Inside a robot's forearm joint, an 18 mm torch cable and two 6 mm motor leads pass through a hollow drive shaft that spins at up to 2,400 rpm. This part keeps them off it. It turns with the forearm, ±170°, while the cables twist inside. Measured back from the floor of the forearm's pilot bore, which is 3 mm deep from its bolted face, the joint's output has a Ø51.2 recess with its floor at 2 mm, then a Ø45.1 bore to 14 mm; the spinning shaft follows with a Ø46 bore, to 64 mm. The forearm closes the recess and has a Ø42 cable hole. Some grease is about, and 300 joints are built a year.

Cables will rub here through every turn of the forearm, so the tube is acetal, which is slippery and doesn't cut a jacket. It is turned from rod.

The outside is Ø45: a close fit in the output's Ø45.1 bore, and 0.5 mm clear of the spinning shaft all round. A 2.5 mm wall leaves a 40 mm bore, enough for the 18 mm cable with both leads beside it.

A Ø51 collar, 1.8 mm thick, drops into the recess. The forearm's face traps it there, so the tube needs no screw and can't creep into the shaft. A 2 mm collar would fill the 2 mm space exactly, and one turned 0.1 mm too thick would keep the forearm off its bolted face. So the collar ends 0.2 mm short of the forearm, and its thickness is held to ±0.05 mm. The play lets the tube tilt by about 0.3 mm at the shaft's far end, which the 0.5 mm gap allows.

The tube is 69.8 mm long and ends 6 mm behind the shaft, so that cables bending away don't touch the rotating edge. Both mouths of the bore are chamfered.

The model, in build123d:

```python
"""Guide tube. z runs along the joint toward the forearm; the floor of the forearm's pilot bore, the brief's datum, is at z = J4_FACE."""

from dataclasses import dataclass
from build123d import *

@dataclass(frozen=True)
class Side:
    """A side of a piece. A spot on it has the two other coordinates in the order x, y, z; a level is the coordinate along it."""

    axis: int
    sign: int

    @property
    def way(self):
        return [self.sign * (k == self.axis) for k in range(3)]

    def point(self, spot, level):
        return Vector(*spot[:self.axis], level, *spot[self.axis:])

    def plane(self, level=0, spot=(0, 0)):
        return Plane(self.point(spot, level), x_dir=(0, 1, 0) if self.axis == 0 else (1, 0, 0), z_dir=self.way)

    def seats(self, spots, level):
        return [self.plane(level, spot).location for spot in spots]

    def face(self, corners, level=0, radius=0):
        """A flat outline through corners (a, b) or (a, b, radius)."""
        shape = Face(Wire.make_polygon([self.point(c[:2], level) for c in corners]))
        for c in corners:
            if r := c[2] if len(c) > 2 else radius:
                shape = shape.fillet_2d(r, [shape.vertices().sort_by_distance(self.point(c[:2], level))[0]])
        return shape

    def disc(self, d, level=0, spot=(0, 0)):
        return Face(Wire.make_circle(d / 2, self.plane(level, spot)))


TOP = Side(2, 1)


def turned(profile, side=TOP, spot=(0, 0), mode=Mode.ADD):
    """Revolves a profile of (diameter, level) about the axis through spot."""
    shape = Face(Wire.make_polygon([side.point((spot[0] + d / 2, spot[1]), level) for d, level in profile]))
    revolve(shape, Axis(side.point(spot, 0), side.way), mode=mode)


def machine(cuts):
    for feature in cuts:
        feature.cut()


@dataclass
class Round:
    """A turned piece about z: its outside and its bore as (diameter, z) from below, and what is drilled in it."""

    outer: list
    inner: list = ()
    cuts: list = ()

    def turn(self):
        turned([*self.outer, *reversed(self.inner or [(0, self.outer[0][1]), (0, self.outer[-1][1])])])

    def part(self):
        with BuildPart() as part:
            self.turn()
            machine(self.cuts)
        return part.part


J4_FACE = 238
GUIDE_END = J4_FACE - 0.2  # leaves the collar, 1.8 +-0.05 thick, play under the forearm
GUIDE_TUBE = Round([(44, 168), (45, 168.5), (45, J4_FACE - 2), (51, J4_FACE - 2), (51, GUIDE_END)], [(42, 168), (40, 170), (40, GUIDE_END - 1), (42, GUIDE_END)])

result = GUIDE_TUBE.part()
```
